Please draw the mount for the forward depth camera of a hotel robot. The datum is the top of the electronics deck, on the robot's vertical axis; forward is positive.

The camera weighs 75 g and is 90 mm wide, 25 high and 24 deep. It has two M3 threads in its back, 6 mm deep and 45 mm apart. The centre of its back must sit 174.8 mm forward and 89.6 mm up, and it must look 15 degrees below the horizon.

The deck has M3 threads 134 mm forward and 20 mm to each side. A computer ends 113 mm forward, a rail begins at 170 mm on the deck, and a fan's bracket hangs down to 107 mm above it.

Expect jolts of about 5 g from door sills. 1,500 a year, indoors.

The camera needs a fixed angle and nothing to adjust, so the bend itself sets the aim. A strip of 2 mm S235, 64 mm wide, has a foot on the deck and an upright that leans 15 degrees forward. The camera screws to its front face and so looks 15 degrees down. One laser cut and one bend make it; then it is zinc plated.

The foot runs from 125 to 150 mm forward, between computer and rail. The upright ends about 102 mm above the deck, under the fan's bracket. All four holes are 3.4 mm clearance, because the threads are in deck and camera.

Stiffness matters more than strength. The upright bends with about 3 × 210,000 × 43 / 92³ = 35 N/mm, so a 5 g jolt of 3.7 N moves the camera by 0.1 mm. The foot is free for 16 mm between its screws and the bend; a jolt that lifts it there adds 3.7 × 92² × 16 / (210,000 × 43) = 0.06 mm. The upright is 104 mm long and weighs 105 g itself, so the same jolt loads it with 5.1 N, spread over its length. That bends it by 5.1 × 92² × (6 × 104² − 4 × 104 × 92 + 92²) / (24 × 104 × 210,000 × 43) = 0.07 mm at the camera, and through the foot adds 5.1 × 52 × 16 × 92 / (210,000 × 43) = 0.04 mm, which makes about 0.27 mm in all.

The part in FreeCAD (millimetres):

```python
"""Camera bracket. The deck's top, the datum for heights, is at z = 316; y points forward from the robot's axis."""

import FreeCAD as App
import Part
from FreeCAD import Vector
from math import cos, radians, sin

EYE_TILT = 15
MID_DECK = (313, 3)
MID_TOP = sum(MID_DECK)
SHEET = 2
EYE_FOOT_Y, EYE_FOOT_SCREW, EYE_SCREW, EYE_RISE = 150, (20, 134), 22.5, 92
SIDES = (-1, 1)
CLEAR = {2: 2.4, 3: 3.4, 4: 4.5, 5: 5.5, 6: 6.6, 8: 9}  # ISO 273 medium


def pair(x, y):
    return [(sx * x, y) for sx in SIDES]


def level(z):
    return App.Placement(Vector(0, 0, z), App.Rotation())


EYE_BACK = App.Placement(
    Vector(0, EYE_FOOT_Y, MID_TOP + SHEET / 2),
    App.Rotation(
        Vector(-1, 0, 0),
        Vector(0, sin(radians(EYE_TILT)), cos(radians(EYE_TILT))),
        Vector(0, cos(radians(EYE_TILT)), -sin(radians(EYE_TILT))),
        "ZXY",
    ),
)


def bent(path, t, width):
    """A strip whose middle follows the path, bent up at a radius of one thickness; it reaches half its width to each side of x = 0."""
    start, corner, end = path
    across = Vector(1, 0, 0)
    n1 = across.cross((corner - start).normalize())
    n2 = across.cross((end - corner).normalize())
    miter = (n1 + n2) * (t / 2 / (1 + n1.dot(n2)))
    inner, outer = corner + miter, corner - miter
    points = [start + n1 * (t / 2), inner, end + n2 * (t / 2),
              end - n2 * (t / 2), outer, start - n1 * (t / 2)]
    profile = Part.Face(Part.makePolygon(points + points[:1]))
    profile.translate(Vector(-width / 2, 0, 0))
    strip = profile.extrude(Vector(width, 0, 0))
    for point, radius in ((inner, t), (outer, 2 * t)):
        edges = [e for e in strip.Edges if (e.CenterOfMass - point).Length < 0.01]
        strip = strip.makeFillet(radius, edges)
    return strip


def holes(plane, points, d, depth=20):
    """Round holes that go through the plane, both ways."""
    axis = plane.Rotation.multVec(Vector(0, 0, 1))
    return [Part.makeCylinder(d / 2, depth, plane.multVec(Vector(x, y, -depth / 2)), axis) for x, y in points]


def make_camera_bracket():
    z, top = MID_TOP + SHEET / 2, EYE_BACK.multVec(Vector(0, EYE_RISE + 12, 0))
    bracket = bent([Vector(0, EYE_FOOT_SCREW[1] - 9, z), Vector(0, EYE_FOOT_Y, z), top], SHEET, 64)
    drills = holes(level(z), pair(*EYE_FOOT_SCREW), CLEAR[3])
    drills += holes(EYE_BACK, pair(EYE_SCREW, EYE_RISE), CLEAR[3])
    return bracket.cut(drills)


result = make_camera_bracket()
Part.show(result)
```
